- Keeps a pool robot's motors and main board dry under 0.4 bar.
- Datum: robot's middle, ground z = 0, nose toward −y.
- A flat cover seals on top at z = 105, on a round cord of 2.6 mm. The pump's motor, 42 mm thick, hangs from it at (0, 9), down to z = 45.
- Each end takes a motor on a metal cap: axis at y = −46, z = 65, cap seat at x = ±118. The cap has a 57.9 mm spigot, 9 mm long, with an O-ring 57 × 2.5 at its root, and four screws on a 40 mm radius at 45°. The motors, 42 mm thick, reach in to x = ±15.
- Board 186 × 54 mm, centred at y = 6, underside z = 37, eight screws at x = ±30 and ±88, y = −16 and 28.
- Hull floor at z = 17.2, with screws from below at (±86, −68) and (±86, 24). Round each screw stands a ring, 7.6 mm wide inside and 2.5 mm high, that takes the box's foot.
- Room: x ±145, y −99 to 55. In it stand the hull's floor ribs, 2 mm thick, at x = ±20, ±54 and ±110, up to z = 24.2; its pillars, 20.4 mm thick at the foot, at (±129, −89) and (±129, 24), taller than the box; and ballast at x = ±114 to ±144, y = −66 to 12, up to z = 28.4 with its screws.
- 30,000 a year.

Pressure on a large flat floor decides this box. Inside it is 206 × 123 mm, and a plain 3 mm floor would bend too far, so five ribs, 9 mm deep, run under it at most 36 mm apart. With 1.44 N/mm on a rib over 120 mm, the bending moment is 2,600 N mm and the stress about 30 MPa. PC-ABS yields near 55 MPa.

The rim is a 14 mm flange with a groove 3.4 mm wide and 2 mm deep, which squeezes the cord by 23%. Eighteen screws, no more than 48 mm apart, stand outside the groove, so no screw hole leads into the dry side.

Each end has a collar out to 118 mm. Its bore guides the spigot and opens to 61.8 mm at the mouth, where the O-ring is squeezed by 23%. Posts carry the board, and four feet reach the hull's floor. The box is injection moulded, with a slide for each collar.

The part in build123d (millimetres):

```python
"""Dry box."""

import math
from build123d import *

DRAFT = 0.6
LEAN = math.tan(math.radians(DRAFT))
SIDES = (1, -1)
PILOT = 1.4
BOSS = 3.5
PILOT_S = 1.15
BOSS_S = 3.0
AXLE_Y = 120
AXLE_Z = 65
SIDE_X = 150  # outer face of the hull; each call below gives its own x instead
MODULE = 2
RING_TEETH, SMALL_TEETH, LAY_TEETH, PINION_TEETH = 52, 16, 20, 18
RING_GAP = MODULE * (RING_TEETH - SMALL_TEETH) / 2
LAY_Y = -AXLE_Y + RING_GAP
MOTOR_Y = LAY_Y + MODULE * (LAY_TEETH + PINION_TEETH) / 2
FLOOR_Z = 14
FLOOR_T = 3.2
BOX_X, BOX_FRONT, BOX_REAR, BOX_Z, BOX_TOP, BOX_WALL, BOX_CORNER, FLANGE, FLANGE_T = 103, -84, 39, 28, 105, 3, 5, 14, 4
BOX_Y, BOX_SIZE = (BOX_FRONT + BOX_REAR) / 2, (2 * BOX_X, BOX_REAR - BOX_FRONT)
BOX_SCREWS = [(x, y) for x in range(-96, 97, 48) for y in (BOX_FRONT - 9, BOX_REAR + 9)] + [(s * (BOX_X + 9), y) for s in SIDES for y in (-84, -6, 36)]
PORT_SCREWS = [(s * (BOX_X + 9), MOTOR_Y) for s in SIDES]
BOX_FEET = [(s * 86, y) for s in SIDES for y in (-68, 24)]
BOX_RIBS = (-70, -36, 0, 36, 70)
GASKET_AT = 3.1
GROOVE = (3.4, 2)
COLLAR_R = 33.2
COLLAR_H = 12
SPIGOT_R = 29
CAP_SCREW_R = 40
DRIVE_CAP_X = BOX_X + BOX_WALL + COLLAR_H
MAIN_Y = 6
MAIN_Z = 37
MAIN_SCREWS = [(x, y) for x in (-88, -30, 30, 88) for y in (-22, 22)]


def outline(points):
    return Face(Wire.make_polygon(points))


def turned(*points):
    """A profile of (radius, z), revolved about z."""
    return Solid.revolve(outline([(r, 0, z) for r, z in points]), 360, Axis.Z)


def peg(r, tip, root):
    """A round boss of radius r at its tip, with draft toward its root."""
    return turned((0, tip), (r, tip), (r + abs(root - tip) * LEAN, root), (0, root))


def pilot(r, mouth, floor):
    """A screw's hole with its lead-in and draft."""
    lead = math.copysign(0.5, floor - mouth)
    return turned((0, mouth), (r + 0.5, mouth), (r + 0.05, mouth + lead), (r + 0.05 - abs(floor - mouth) * LEAN, floor), (0, floor))


def rounded(w, h, r, x=0.0, y=0.0):
    with BuildSketch() as sketch:
        with Locations((x, y)):
            if 2 * r >= h:
                SlotOverall(w, h)
            else:
                RectangleRounded(w, h, r)
    return sketch.face()


def drafted(face, root, tip, angle=DRAFT):
    """A plan (x, y), extruded from z = root to z = tip, toward which it narrows."""
    start = Pos(0, 0, root) * face
    start = start if start.normal_at().Z * (tip - root) > 0 else -start
    return Solid.extrude_taper(start, (0, 0, tip - root), angle)


def rib(x0, x1, y0, y1, root, tip):
    return drafted(outline([(x0, y0), (x1, y0), (x1, y1), (x0, y1)]), root, tip)


def polar(r, angle):
    return (r * math.cos(angle), r * math.sin(angle))


def on_side(s, y, z, angle=0.0, x=SIDE_X):
    """Where a piece sits whose own z points outward on side s; angle turns it from +y toward +z."""
    return Plane((s * x, y, z), x_dir=(0, 1, 0), z_dir=(s, 0, 0)).location * Rot(0, 0, s * angle)


def upright(face, z0, z1):
    return Solid.extrude(Pos(0, 0, z0) * face, (0, 0, z1 - z0))


def box_plan(grow=0.0):
    return rounded(BOX_SIZE[0] + 2 * grow, BOX_SIZE[1] + 2 * grow, BOX_CORNER + grow, 0, BOX_Y)


def box_room():
    return drafted(box_plan(), BOX_TOP, BOX_Z + BOX_WALL, 1)


CAP_SCREWS = [polar(CAP_SCREW_R, math.radians(45 + 90 * k)) for k in range(4)]


def port_bore(high=COLLAR_H):
    """Takes a motor cap's spigot, and at its mouth the O-ring 57 x 2.5."""
    return turned((0, -high - 7), (SPIGOT_R + 0.22 - (high + 4) * LEAN, -high - 7), (SPIGOT_R + 0.22, -3.4), (SPIGOT_R + 1.88, -3.4), (SPIGOT_R + 1.92, -0.5), (SPIGOT_R + 2.3, 0), (0, 0))


def port_collar(high=COLLAR_H):
    """The collar for a motor cap; z = 0 is its face."""
    root = -high - 2
    with BuildPart() as collar:
        add([peg(COLLAR_R - 0.4, 0, root), *[Pos(x, y) * peg(BOSS, 0, root) for x, y in CAP_SCREWS]])
        with PolarLocations(0, 4, start_angle=45):
            add(rib(COLLAR_R - 1.5, CAP_SCREW_R - 2.2, -1, 1, root, -1))
        add([Pos(x, y) * pilot(PILOT, 0, -high) for x, y in CAP_SCREWS], mode=Mode.SUBTRACT)
    return collar.part


floor, under = BOX_Z + BOX_WALL, BOX_TOP - FLANGE_T
with BuildPart() as box:
    add([drafted(box_plan(BOX_WALL), BOX_TOP, BOX_Z, 1), upright(box_plan(FLANGE), under, BOX_TOP)])
    add([on_side(s, MOTOR_Y, AXLE_Z, x=DRIVE_CAP_X) * port_collar() for s in SIDES] +
        [Pos(x, y) * peg(BOSS, under - 7.5, under + 1) for x, y in BOX_SCREWS] + [Pos(x, y) * peg(BOSS, FLOOR_Z + FLOOR_T, BOX_Z + 1) for x, y in BOX_FEET])
    add([on_side(s, MOTOR_Y, under - 1, x=BOX_X) * drafted(rounded(2 * BOSS, 7, 1), 0, FLANGE - 1.6) for s in SIDES])  # webs for the screws over the ports
    add([rib(x - 1.2, x + 1.2, BOX_FRONT - 1, BOX_REAR + 1, BOX_Z + 0.5, BOX_Z - 9) for x in BOX_RIBS])
    add([box_room(), *[on_side(s, MOTOR_Y, AXLE_Z, x=DRIVE_CAP_X) * port_bore() for s in SIDES]], mode=Mode.SUBTRACT)
    add(upright(box_plan(GASKET_AT + GROOVE[0] / 2), BOX_TOP - GROOVE[1], BOX_TOP).cut(upright(box_plan(GASKET_AT - GROOVE[0] / 2), under, BOX_TOP + 1)), mode=Mode.SUBTRACT)
    add([Pos(x, MAIN_Y + y) * peg(BOSS_S, tip, floor - 1) for x, y in MAIN_SCREWS for tip in (MAIN_Z, BOX_Z - 1.6)])
    add([Pos(x, y) * pilot(PILOT, BOX_TOP, under - 8) for x, y in BOX_SCREWS] + [Pos(x, y) * pilot(PILOT, FLOOR_Z + FLOOR_T, BOX_Z + 0.5) for x, y in BOX_FEET] +
        [Pos(x, y) * pilot(PILOT, BOX_TOP, under - 4) for x, y in PORT_SCREWS] + [Pos(x, MAIN_Y + y) * pilot(PILOT_S, MAIN_Z, MAIN_Z - 8.5) for x, y in MAIN_SCREWS], mode=Mode.SUBTRACT)

result = box.part
```
